The hoist strap on our patient frame is guided by a wide sheave between its drum and the mast top. Please design the axle for that sheave.

Two steel cheeks, each 3 mm thick, carry it in 16.3 mm holes. Their outer faces are 78.6 mm apart; they are welded and painted, so allow nearly 1 mm more. Between them the sheave turns on two lined bushes with a 16.04 mm bore. The strap only bends a few degrees here and presses with 160 N at most. Movement is slow and rare. The axle goes in from one side after painting, must not wander out, and should come out again without a press. The legs of the mast's fork leave 145 mm free outside the cheek on the patient's right, and 75 mm outside the left one. There is one in each frame, ten a year.

Bushes with a 16.04 mm bore call for a shaft just under 16 mm. I take 15.96 mm, which leaves 0.08 mm to run in. Strength has no say: 160 N in the middle of 78.6 mm is 3.1 N m, or 8 MPa.

Stainless 303 turns easily and needs no coating for the bushes to wear off. The bar is turned and grooved, then ground centreless for the bushes.

A clip in a groove at each end holds the pin. It goes in from the right, since the 75 mm on the left are too short for it, and comes out there once the left clip is off. The grooves are 12 mm in diameter and 1.35 mm wide. Their inner edges are 79.4 mm apart, 0.8 mm more than the cheeks, for weld and paint. With 3 mm of shaft beyond each groove the pin is 88.1 mm long. Small chamfers help it through the bushes.

The part in CadQuery (millimetres):

```python
"""Sheave pin."""

import cadquery as cq

LEAD_IN = 0.5
TUBE = 70
HALF = TUBE / 2
SHAFT_D = 16
SHAFT_PLAY = 0.04
BUSH = (18, 12, 24, 1)  # ISO 3547 flanged bush: outside, length, flange, flange thickness
PIN_TAIL = 3
WELDED_PLAY = 0.8  # end play of a pin across welded and coated walls
STRAP_X = HALF
SHEAVE_WIDTH = 70
CHEEK = 3


def clip_groove(z, groove):
    return cq.Workplane("XY", origin=(0, 0, z)).circle(groove[0]).circle(groove[0] / 2).extrude(groove[1])


SHEAVE_CHEEK_X = (STRAP_X - SHEAVE_WIDTH / 2 - BUSH[3] - 0.3 - CHEEK, STRAP_X + SHEAVE_WIDTH / 2 + BUSH[3] + 0.3)
SHEAVE_PIN_GRIP, SHEAVE_PIN_GROOVE = SHEAVE_CHEEK_X[1] + CHEEK - SHEAVE_CHEEK_X[0] + WELDED_PLAY, (12, 1.35)  # for DIN 6799 12
d = SHAFT_D - SHAFT_PLAY
grip = SHEAVE_PIN_GRIP
groove = SHEAVE_PIN_GROOVE

pin = (
    cq.Workplane("XY")
    .circle(d / 2)
    .extrude(grip / 2 + groove[1] + PIN_TAIL, both=True)
    .faces("<Z or >Z")
    .edges()
    .chamfer(LEAD_IN)
    .cut(clip_groove(grip / 2, groove))
    .cut(clip_groove(-grip / 2 - groove[1], groove))
)

result = pin
```
